Six transceiver ports side by side each push 1.5 W and up to 17 N into the underside of a shared cooling plate. Please design the plate; one per card, 3,000 a year.

Datum: x from the card's middle, y back from its face, z above the board; mm. The ports slant: going back, they lean 12° toward -x. The ports' soft pads need a flat underside at z 10.5, from y 49 to 76. At y 44.5 the area runs from x 6 to 113, and its sides follow the slant.

Supports with M3 threads stand at z 10.5 at (2.1, 88), (95.2, 88) and (105.5, 58.2). In front there are none, but the card's front flange passes over you with its underside at z 14.4, back to y 47.5. Between y 42.6 and 46.2 that underside is free to bear on. The flange slides on from the front after you are fitted.

Air, already warmed, flows along x at 3 m/s. Top limit: z 16.2.

Six ports can push up with 6 × 17 = 102 N, and the front edge has no screws. So the plate carries a rib along its front, 1.2 mm thick, which reaches z 14.4 and bears under the flange. It stands at y 44.5 to 45.7, inside the free strip, and its bevel leads the flange on. Three countersunk M3 screws hold the plate on its supports.

The plate is 2.5 mm thick, in 6063 aluminium. Rib, plate and fins share one section along x, so it is extruded, sawn on the 12° slant, milled and tumbled. Behind the rib the plate is 0.6 mm thinner, as far as y 50.

Only 3.2 mm is left above the plate for cooling surface. The fins are 2.4 mm high and cut across into studs of 1.8 × 2.3 mm at 3.8 mm pitch. Each stud has 2 × (1.8 + 2.3) × 2.4 = 19.7 mm² of side, against 18.2 mm² for the same length of plain fin. Studs are left out round the screw heads.

The part in CadQuery (millimetres):

```python
"""Cross-cut sink. x and y are the card's; z = 0 is the plate's underside, 10.5 above the board."""

from math import hypot, radians, tan
import cadquery as cq

BOARD_W, BOARD_BACK, BOARD_T, BOARD_Z = 321, 228.5, 2, 6
BOARD_TOP = BOARD_Z + BOARD_T
FACE_H = 23.4
FACE_T = 1
SLANT = 12
WASHER_T, SPACER_H, PLATE_T, PLATE_FRONT, LIP_Y, LIP_STEP = 0.5, 10, 2.5, 44.5, 50, 0.6
CSK_D, CSK_HOLE, LIP_HOLE = 6.3, 3.4, 3  # ISO 15065 for M3
PLATE_Z = BOARD_TOP + WASHER_T + SPACER_H
RIB_T, RIB_H = 1.2, FACE_H - FACE_T - PLATE_Z  # on the plate's lip; the faceplate's flange holds it down
CROSSCUT_PLATE = (6.6, 112.8, 93.3)
CROSSCUT_END, STUD_PITCH, STUD, STUD_FIRST, STUD_GRID = 109.5, 3.8, (1.8, 2.3, 2.4), (-3.1, 53.3), (31, 11)
CROSSCUT_SCREWS, CROSSCUT_HOLES = [(2.1, 88), (95.2, 88), (105.5, 58.2)], [(14.6, 47.5), (56.7, 47.5), (101.3, 47.5)]


def slanted(x, y, to_y):
    """The point that lies at to_y, along the ports' slant from x, y."""
    return x - (to_y - y) * tan(radians(SLANT)), to_y


def plate_corners(left, right, back):
    return [(left, PLATE_FRONT), (right, PLATE_FRONT), slanted(right, PLATE_FRONT, back), slanted(left, PLATE_FRONT, back)]


def lip_section():
    """The front of the plate's extrusion, from the step down to the underside; the rib's bevel leads the flange on."""
    lip, low = LIP_Y - PLATE_FRONT, PLATE_T - LIP_STEP
    return [(lip, PLATE_T), (lip, low), (RIB_T, low), (RIB_T, RIB_H), (0.6, RIB_H), (0, RIB_H - 0.6)]


def make_plate(corners, screws, holes):
    outline = cq.Workplane("XY").polyline(corners).close().extrude(RIB_H)
    return (
        cq.Workplane("YZ", origin=(0, PLATE_FRONT, 0))
        .polyline([(0, 0), (BOARD_BACK, 0), (BOARD_BACK, PLATE_T), *lip_section()])
        .close()
        .extrude(BOARD_W / 2, both=True)
        .intersect(outline)
        .copyWorkplane(cq.Workplane("XY", origin=(0, 0, PLATE_T)))
        .pushPoints(screws)
        .cskHole(CSK_HOLE, CSK_D, 90)
        .pushPoints(holes)
        .hole(LIP_HOLE)
    )


def crosscut_corners():
    left, right, *rear = plate_corners(*CROSSCUT_PLATE)
    return [left, (CROSSCUT_END, PLATE_FRONT), (CROSSCUT_END, PLATE_FRONT + (right[0] - CROSSCUT_END) / tan(radians(SLANT))), *rear]


def on_plate(x, y):
    left, right, _ = CROSSCUT_PLATE
    return slanted(left, PLATE_FRONT, y)[0] < x - 1.2 and x + 1.2 < min(CROSSCUT_END, slanted(right, PLATE_FRONT, y)[0])


def studs():
    """The places of the cross-cut grid where a stud stands: on the plate and clear of the screws."""
    grid = [(STUD_FIRST[0] + i * STUD_PITCH, STUD_FIRST[1] + j * STUD_PITCH) for i in range(STUD_GRID[0]) for j in range(STUD_GRID[1])]
    return [(x, y) for x, y in grid if on_plate(x, y)
            and all(hypot(max(abs(x - u) - STUD[0] / 2, 0), max(abs(y - v) - STUD[1] / 2, 0)) > CSK_D / 2 for u, v in CROSSCUT_SCREWS)]


result = (
    make_plate(crosscut_corners(), CROSSCUT_SCREWS, CROSSCUT_HOLES)
    .pushPoints(studs())
    .rect(STUD[0], STUD[1])
    .extrude(STUD[2])
)
```
